A greenhouse robot's body, full of electronics, needs a cover that keeps dripping water out and carries a tray with a crate loaded to 150 N. Measured from the centre of a 150 mm square column that rises through the cover and bears the robot's arm, the body's walls reach 346.5 mm to each side, 631.5 mm forward and 76.5 mm back, with the two rear corners cut off by about 28 mm. A sponge seal, 4 mm thick when squeezed, lies on the walls' edges and on two cross tubes 405 and 90 mm ahead of the centre. Eight latch hooks, each on two M3 nuts 23 mm apart, stand 27 mm inside the walls: on both flanks at 579 and 226 mm ahead of the centre and 25 mm behind it, and in front at 291 mm to each side. The cover must come off with the arm in place; 100 are needed a year.

The arm stays on its column, so the cover can't lift off over it. A notch 156 mm wide, open to the rear, lets the cover rise a little and slide forward. It clears the column by 3 mm at the sides and 2 mm in front, and the sponge seal closes that gap.

It is a shallow pan of 1.5 mm DC01, laser cut, bent and powder coated, 700 × 715 mm over all. A skirt 10 mm high runs round the outer edges, 2 mm outside the walls, so water drips off beyond them. It also stiffens the sheet's edge. The notch has no skirt, because the seal lies against the column there.

The cross tube at 405 mm supports the sheet under the crate, and the tray is spot welded on top. Sixteen Ø4.2 mm holes take clinch nuts for the latch hooks, since 1.5 mm is too thin for an M3 thread. The sheet has no other holes: even a 6 mm one left open inside the seal would let water drip through onto the electronics. In a lid already cut with such a hole near the left edge, a blind rubber grommet has to close it.

CAD program (FreeCAD, mm):

```python
"""Lid."""

import FreeCAD as App
import Part
from FreeCAD import Vector
import math

SHEET, BEND_R = 1.5, 1.5
LID_X, LID_FRONT, LID_REAR, LID_CORNER, LID_SKIRT = 350, -635, 80, 30, 10
FRAME_X = LID_X - 5
FRAME_FRONT = LID_FRONT + 5
COLUMN = 150
LATCH_Y = (-579, -226, 25)
LATCH_X = 291
KEEPER_X = (-31, 10.5)
KEEPER_EAR = 8
KEEPER_SCREWS = 23
UP = Vector(0, 0, 1)

WALL_X = FRAME_X + SHEET
WALL_FRONT = FRAME_FRONT - SHEET


def pan(floor, flanged, height, relief, ear):
    """A sheet floor, counter-clockwise, with flanges bent up from the listed edges. The bends stop short by relief; the flanges reach on by ear."""
    outer = BEND_R + SHEET
    corners = [Vector(x, y, 0) for x, y in floor]
    piece = Part.Face(Part.makePolygon(corners + corners[:1])).extrude(UP * SHEET)
    flanges = []
    for k in flanged:
        a, b = corners[k], corners[(k + 1) % len(corners)]
        way = (b - a).normalize()
        out = way.cross(UP)
        a, b = a + way * relief, b - way * relief
        length = (b - a).Length

        def at(u, v):
            return a + out * u + UP * v

        def middle(radius):
            return at(radius * math.sin(math.pi / 4), outer - radius * math.cos(math.pi / 4))

        section = Part.Wire([
            Part.Arc(at(0, 0), middle(outer), at(outer, outer)).toShape(),
            Part.LineSegment(at(outer, outer), at(BEND_R, outer)).toShape(),
            Part.Arc(at(BEND_R, outer), middle(BEND_R), at(0, SHEET)).toShape(),
            Part.LineSegment(at(0, SHEET), at(0, 0)).toShape(),
        ])
        flanges.append(Part.Face(section).extrude(way * length))

        points = [at(u, v) - way * ear for u, v in ((BEND_R, outer), (outer, outer), (outer, height), (BEND_R, height))]
        flanges.append(Part.Face(Part.makePolygon(points + points[:1])).extrude(way * (length + 2 * ear)))
    return piece.multiFuse(flanges).removeSplitter()


FOLD = BEND_R + SHEET
LID_NOTCH = COLUMN / 2 + 2
LID_FLOOR = [(LID_X - FOLD, LID_FRONT + FOLD), (LID_X - FOLD, LID_REAR - LID_CORNER - 1), (LID_X - LID_CORNER - 1, LID_REAR - FOLD), (LID_NOTCH + 1, LID_REAR - FOLD), (LID_NOTCH + 1, -LID_NOTCH)]
LID_FLOOR += [(-x, y) for x, y in LID_FLOOR[::-1]]
LID_PAN = (LID_FLOOR, (0, 1, 2, 6, 7, 8, 9), LID_SKIRT, 1.5, 1.8)  # built face down; its only holes, for the clinch nuts, are added below
KEEPER_HOLES = [Vector(KEEPER_X[0] + KEEPER_EAR / 2, side * KEEPER_SCREWS / 2, 0) for side in (-1, 1)]
CLINCH_HOLE = 4.2


def spin(angle):
    return App.Rotation(UP, angle)


LATCHES = [App.Placement(Vector(side * WALL_X, y, 0), spin(90 - side * 90)) for side in (1, -1) for y in LATCH_Y]
LATCHES += [App.Placement(Vector(side * LATCH_X, WALL_FRONT, 0), spin(-90)) for side in (1, -1)]
holes = [Part.makeCylinder(CLINCH_HOLE / 2, SHEET, latch.multVec(p)) for latch in LATCHES for p in KEEPER_HOLES]

result = pan(*LID_PAN).cut(holes)
Part.show(result)
```
